When a folding quadcopter is packed in its egg, its four legs must find their places by themselves and turn the flyer roughly square to the shell. An insert in the bottom bowl does this. Heights are from the egg's belly, radii from its axis.
- Bowl posts: four, at 45°, 135°…, with seats at −27. Above each seat a pointed cross, 3.9 mm wide, rises 6.5. The posts stand at radius 20.3 and can spring inward.
- Legs come down at 0°, 90°…, with feet 3.4 mm thick. Ramps in the bowl deliver them at radius 32.8, height −15, still pressing outward.
- The feet end at about −39 and must pass through, guided sideways but not gripped.
- Bowl inside radius: 33 at −25, narrowing to 28 at −35.
- The folded propellers hang at 45°, 135°…, outside radius 28 and down to −29.
- It pushes in by hand and stays without adhesive.
- One per toy, 100,000 a year.

Four legs at right angles call for two crossed slots, open below so that the feet pass through. The slots are about 6.5 mm wide near the top, against 3.4 mm feet, so they guide without gripping. Their upper 1.4 mm is bevelled, leaving an edge of only 0.3 mm at the ends, where the feet arrive.

The slots cut the 50.5 mm disc into quarters. A low ring wall at the centre, 13 mm high, crosses the slots and helps their end walls tie the quarters together. The slot walls are 0.9 mm thick. They are 7.6 mm deep at the ends and deepen to 18 mm near the centre, which follows the narrowing bowl.

Four tubes, 10 mm long with a 4.2 mm bore, stand at radius 20. That is 0.3 mm inside the posts, whose spring then holds the insert. Both tube ends have lead-ins.

It is injection moulded in ABS. The deep walls are drafted and the slots run right through, so the mould needs no slides.

The model, in CadQuery:

```python
"""Holder, top up. z = 0 is its underside, 35 below the egg's belly."""

import math
import cadquery as cq

DRAFT = 1.0
DIAGONALS = (45, 135, 225, 315)         # tubes
BARS = (0, 90)
HOLDER_H, HOLDER_T, HOLDER_DISC_D = 18, 1.1, 50.5
CROSS_L, CROSS_W, CROSS_WALL, CROSS_END_H = 65.5, 8.4, 0.9, 7.6
KEEL_R = (7.5, 16)                      # between these the walls slope from the full depth to that of the ends
HUB_D, HUB_H, HUB_WALL = 14, 13, 1.1
NIB_R, NIB_W, NIB_H = 11, 1.2, 0.5
TUBE_R, TUBE_D, TUBE_L, TUBE_BORE, TUBE_CHAMFER = 20, 6.3, 10, 4.2, 0.5
SLOT_LANDS, SLOT_BEVEL_H = (0.3, 0.5), 1.4      # what the slots' lead-in leaves of the end and side walls


def tan(angle):
    return math.tan(math.radians(angle))


def cone(d, height, draft=DRAFT):
    """A drafted round of diameter d at z = 0 that narrows over height, upward or downward."""
    end_r = d / 2 - abs(height) * tan(draft)
    return cq.Workplane(obj=cq.Solid.makeCone(d / 2, end_r, abs(height), dir=cq.Vector(0, 0, height)))


def prism(length, width, height, draft=DRAFT):
    """A drafted block of length by width at z = 0 that narrows over height, upward or downward."""
    less = 2 * abs(height) * tan(draft)
    return (
        cq.Workplane()
        .rect(length, width)
        .workplane(offset=height)
        .rect(length - less, width - less)
        .loft(ruled=True)
    )


def around(solid, angles, radius=0):
    """Copies of a solid, moved out by radius and turned about z to each of the angles."""
    moved = solid.translate((radius, 0, 0))
    copies = moved.rotate((0, 0, 0), (0, 0, 1), angles[0])
    for angle in angles[1:]:
        copies = copies.union(moved.rotate((0, 0, 0), (0, 0, 1), angle))
    return copies


def holder_slots():
    """The crossed slots, open above and below, that guide the folded legs and so turn the flyer roughly square to the shell."""
    slot = cq.Workplane()
    for depth, (end, side) in ((0, SLOT_LANDS), (SLOT_BEVEL_H, (CROSS_WALL, CROSS_WALL)), (HOLDER_H, (CROSS_WALL, CROSS_WALL))):
        slot = slot.copyWorkplane(cq.Workplane(origin=(0, 0, HOLDER_H - depth))).rect(
            CROSS_L - 2 * (end + depth * tan(DRAFT)), CROSS_W - 2 * (side + depth * tan(DRAFT))
        )
    slots = around(slot.loft(ruled=True), BARS)
    nib = prism(NIB_W + 0.2, 2 * NIB_H + 1.3, HOLDER_H, DRAFT / 2)      # nibs on the slots' walls
    nib_y = (CROSS_W - 2 * CROSS_WALL + 1) / 2
    for y in (-nib_y, nib_y):
        slots = slots.cut(around(nib.translate((0, y, 0)), (0, 90, 180, 270), NIB_R))
    return slots


def holder_bores():
    bore = cone(TUBE_BORE - 0.1, TUBE_L, -DRAFT / 2).translate((0, 0, HOLDER_H - TUBE_L))
    chamfer = cone(TUBE_BORE + 2 * TUBE_CHAMFER, -2 * TUBE_CHAMFER, 45).translate((0, 0, HOLDER_H))
    return around(bore.union(chamfer), DIAGONALS, TUBE_R)


def holder_channel():
    """One bar of the cross, solid."""
    end_z = HOLDER_H - CROSS_END_H
    below = (                                                       # the walls deepen toward the hub
        cq.Workplane("XZ")
        .polyline([(KEEL_R[0], 0), (CROSS_L, 0), (CROSS_L, end_z), (KEEL_R[1], end_z)])
        .close()
        .extrude(CROSS_W, both=True)
    )
    return (
        prism(CROSS_L, CROSS_W, -HOLDER_H)
        .translate((0, 0, HOLDER_H))
        .cut(below)
        .cut(below.mirror("YZ"))
    )


channel = holder_channel()

hub = (                                                             # low walls across the slots, which tie the four quarters
    cone(HUB_D, HUB_H, DRAFT / 2)
    .cut(cone(HUB_D - 2 * HUB_WALL, HUB_H, -DRAFT / 2))
    .intersect(channel)
)

tube = cone(TUBE_D, -TUBE_L).translate((0, 0, HOLDER_H))
lead_in = cone(TUBE_BORE + 2 * TUBE_CHAMFER - 0.2, 2 * TUBE_CHAMFER, 45).translate((0, 0, HOLDER_H - TUBE_L))

holder = (
    cq.Workplane(origin=(0, 0, HOLDER_H))
    .circle(HOLDER_DISC_D / 2)
    .extrude(-HOLDER_T)
    .union(around(tube, DIAGONALS, TUBE_R))
    .union(around(channel, BARS))
    .cut(holder_slots())
    .cut(holder_bores())
    .cut(around(lead_in, DIAGONALS, TUBE_R))                        # lead-ins for the bowl's posts
    .union(around(hub, BARS))
)

result = holder
```
